The bare board is wanted for a flow controller's electronics, 2,000 a year, standing upright under a cover 45.4 mm wide inside. Measured from midway between the two M3 nuts that carry it, 20 mm apart on a bracket, the sensor's can ends 6.4 mm below, the cover's ceiling is 63.7 mm above, and a slot there, 27.9 x 1.9 mm, lets the card edge out to a height of 75.3 mm. A 20-way socket is pushed on from above; it takes a card 1.6 mm thick and 27.6 mm wide, with a 2.4 mm key slot 11 mm deep and 4.3 mm off centre, to the right seen from the component side. Three thin sensor leads arrive from the component side, pass on into a notch of the bracket behind the board, 8 mm wide and centred, and need strain relief on the board; the air is at 5 to 50 °C.

The socket fixes the thickness and the edge, so the contacts are part of the board itself and no separate connector is needed. FR4, 1.6 mm thick, is etched, plated and routed.

The body is 42 mm wide and 64 mm high, which leaves 1.7 mm to the cover on each side. Its lower edge is 4.5 mm below the nuts, clear of the can by 1.9 mm. Its shoulders stop 4.2 mm below the ceiling.

From there a tongue 27.6 mm wide runs 15.8 mm up through the slot. Its top corners are chamfered by 1 mm to find the socket, and the corners at its root are rounded by 1 mm. The key slot has a round bottom.

Two 3.2 mm holes take the screws. A 2.5 mm hole lies between them, 2.5 mm higher, in line with the bracket's notch. The sensor's leads pass it and are fixed there, so a pull doesn't reach their joints.

The model, in FreeCAD:

```python
"""Main board, lying flat: component side up (+z), card edge toward +y.

The origin is the middle of the lower edge, on the back, 4.5 below the line between the nuts.
BOARD_Z and BOARD_TOP are the heights of the lower edge and of the card edge above the
controller's base block; only their difference counts here.
"""

import FreeCAD as App
import Part
from FreeCAD import Vector

BOARD_T = 1.6
BOARD_TOP = 108.8
TONGUE_W = 27.6
TONGUE_CORNER = 1
KEY_X, KEY_W, KEY_DEPTH = 4.3, 2.4, 11
BOARD_W, BOARD_Z, BOARD_H = 42, 29, 64
BOARD_SCREW_PITCH, BOARD_SCREW_Y, BOARD_HOLE = 20, 4.5, 3.2
RELIEF_Y = 7
RELIEF_HOLE = 2.5


def corner_edges(shape, x, y):
    """The upright edges at (-x, y) and (x, y)."""
    return [
        e for e in shape.Edges
        if abs(abs(e.CenterOfMass.x) - x) < 1e-4 and abs(e.CenterOfMass.y - y) < 1e-4
    ]


top = BOARD_TOP - BOARD_Z
board = Part.makeBox(BOARD_W, BOARD_H, BOARD_T, Vector(-BOARD_W / 2, 0, 0))
tongue = Part.makeBox(TONGUE_W, top, BOARD_T, Vector(-TONGUE_W / 2, 0, 0))
board = board.fuse(tongue).removeSplitter()
board = board.makeFillet(TONGUE_CORNER, corner_edges(board, TONGUE_W / 2, BOARD_H))
board = board.makeChamfer(TONGUE_CORNER, corner_edges(board, TONGUE_W / 2, top))

# Key slot, open at the top and round at the bottom
key_y = top - KEY_DEPTH + KEY_W / 2
key = Part.makeBox(KEY_W, KEY_DEPTH, BOARD_T + 2, Vector(KEY_X - KEY_W / 2, key_y, -1))
key_end = Part.makeCylinder(KEY_W / 2, BOARD_T + 2, Vector(KEY_X, key_y, -1))
board = board.cut(key.fuse(key_end))

for x, y, diameter in (
    (-BOARD_SCREW_PITCH / 2, BOARD_SCREW_Y, BOARD_HOLE),
    (BOARD_SCREW_PITCH / 2, BOARD_SCREW_Y, BOARD_HOLE),
    (0, RELIEF_Y, RELIEF_HOLE),
):
    board = board.cut(Part.makeCylinder(diameter / 2, BOARD_T + 2, Vector(x, y, -1)))

result = board.removeSplitter()
Part.show(result)
```
